Two racks in a gripper must move equally and oppositely; this gear couples them. Put the datum at the gear's centre and draw its axis along z, with the front end at +z; in the gripper this axis lies along y.

The racks have module 0.8 and a 20° pressure angle. Their pitch lines lie 8 mm above and below the axis, and their teeth are 5.5 mm wide, centred on y = 0. Two bearings, 12 x 24 x 6, have their outer faces at y = ±14.4; their inner rings are 15.8 mm outside. The rear bearing is already in the housing when the gear arrives from the front with the other bearing on it. For service, gear and front bearing must come out the same way, with nothing to grip but the shaft's end.

It swings 107° and back, 60 times a minute. A tooth carries 82 N in steady grip and about 310 N at the stops. Play at each rack should be about 0.1 mm. 1,500 a year.

A pitch radius of 8 mm at module 0.8 gives 20 teeth. At the stop, 310 / (5.5 x 0.8 x 0.32) = 220 MPa at the tooth root, repeated every stroke. I therefore choose 16MnCr5, turned, hobbed and case-hardened on the teeth, with the journals ground between centres.

The teeth are thinned by 0.1 mm for the play. The toothed part is 12 mm wide, and 0.8 mm chamfers on its ends lead it into the racks as it slides in.

The shoulders against the bearings are 13.8 mm, just below the 14 mm root diameter, so the hob runs out freely. They bear on the inner rings only.

The two journals differ. The front one is 12.005 mm and is pressed into its bearing on the bench; the rear one is 11.99 mm and slides into the seated bearing by hand. Both ends have centre holes for grinding. The front one is also tapped M3, so a screw can draw the gear out.

CAD program (FreeCAD, mm):

```python
"""Pinion, drawn with its axis along z and its front end at +z; in the gripper this axis lies along y."""

import math
import FreeCAD as App
import Part
from FreeCAD import Vector

MOUTH = 0.5
METRIC = {3: (0.5, 2.5), 5: (0.8, 4.2), 6: (1, 5)}  # thread: pitch, tap drill
MODULE, TEETH, PRESSURE_ANGLE, BACKLASH = 0.8, 20, 20, 0.1
FACE, SHOULDER_D, RELIEF_W, RELIEF_D = 12, 13.8, 1, 11.4
TOOTH_CHAMFER = 0.8  # leads the teeth into the racks
FRONT_JOURNAL, REAR_JOURNAL = 12.005, 11.99  # k5, pressed on the bench; g6, slides into the rear bearing by hand
CENTRE_SINK = 4.6  # centre holes
PULLER, PULLER_THREAD, CENTRE_DEPTH = 3, 7, 9  # an M3 screw in the front centre draws out the pinion with its bearing
BEARING_W = 6
BEARING_Y = 14.4  # outer faces of both bearings
PITCH_R, PITCH = MODULE * TEETH / 2, math.pi * MODULE
TIP_R, ROOT_R = PITCH_R + MODULE, PITCH_R - 1.25 * MODULE
SHOULDER_Y = BEARING_Y - BEARING_W
Z = Vector(0, 0, 1)


def flank(r, side):
    """The point of a tooth's involute at radius r; the tooth points along x."""
    involute = lambda a: math.tan(a) - a
    pressure = math.radians(PRESSURE_ANGLE)
    half = (PITCH / 2 - BACKLASH) / (2 * PITCH_R) + involute(pressure) - involute(math.acos(min(PITCH_R * math.cos(pressure) / r, 1)))
    return Vector(r * math.cos(half), side * r * math.sin(half), -FACE / 2)


base_r = PITCH_R * math.cos(math.radians(PRESSURE_ANGLE))
outline = [
    Part.LineSegment(flank(ROOT_R - MODULE, -1), flank(base_r, -1)),
    Part.Arc(flank(base_r, -1), flank(PITCH_R, -1), flank(TIP_R, -1)),
    Part.Arc(flank(TIP_R, -1), Vector(TIP_R, 0, -FACE / 2), flank(TIP_R, 1)),
    Part.Arc(flank(TIP_R, 1), flank(PITCH_R, 1), flank(base_r, 1)),
    Part.LineSegment(flank(base_r, 1), flank(ROOT_R - MODULE, 1)),
    Part.LineSegment(flank(ROOT_R - MODULE, 1), flank(ROOT_R - MODULE, -1)),
]
tooth = Part.Face(Part.Wire([curve.toShape() for curve in outline])).extrude(Z * FACE)
teeth = [tooth.rotated(Vector(), Z, i * 360 / TEETH) for i in range(TEETH)]
pinion = Part.makeCylinder(ROOT_R, FACE, Vector(0, 0, -FACE / 2)).multiFuse(teeth).removeSplitter()

# 45 degree cones chamfer the teeth; half a tooth pitch of turn keeps their seams in the gaps
apex = TIP_R - TOOTH_CHAMFER + FACE / 2
for side in (1, -1):
    cone = Part.makeCone(2 * apex, 0, 2 * apex, Vector(0, 0, -side * apex), Z * side)
    pinion = pinion.common(cone.rotated(Vector(), Z, 180 / TEETH))

shaft = [Part.makeCylinder(SHOULDER_D / 2, 2 * SHOULDER_Y, Vector(0, 0, -SHOULDER_Y))]
holes = []
sink_depth = CENTRE_SINK / 2 / math.tan(math.radians(60 / 2))
for side, journal in ((1, FRONT_JOURNAL), (-1, REAR_JOURNAL)):
    out, inward = Z * side, Z * -side
    end = out * BEARING_Y
    shaft += [
        Part.makeCylinder(RELIEF_D / 2, RELIEF_W, out * SHOULDER_Y, out),
        Part.makeCylinder(journal / 2, BEARING_W - RELIEF_W - MOUTH, out * (SHOULDER_Y + RELIEF_W), out),
        Part.makeCone(journal / 2, journal / 2 - MOUTH, MOUTH, out * (BEARING_Y - MOUTH), out),
    ]
    holes += [
        Part.makeCylinder(METRIC[PULLER][1] / 2, CENTRE_DEPTH, end, inward),
        Part.makeCone(CENTRE_SINK / 2, 0, sink_depth, end, inward),
    ]
holes.append(Part.makeCylinder(PULLER / 2, PULLER_THREAD, Z * BEARING_Y, Z * -1))

pinion = pinion.multiFuse(shaft).removeSplitter()
for hole in holes:
    pinion = pinion.cut(hole)

result = pinion.removeSplitter()
Part.show(result)
```
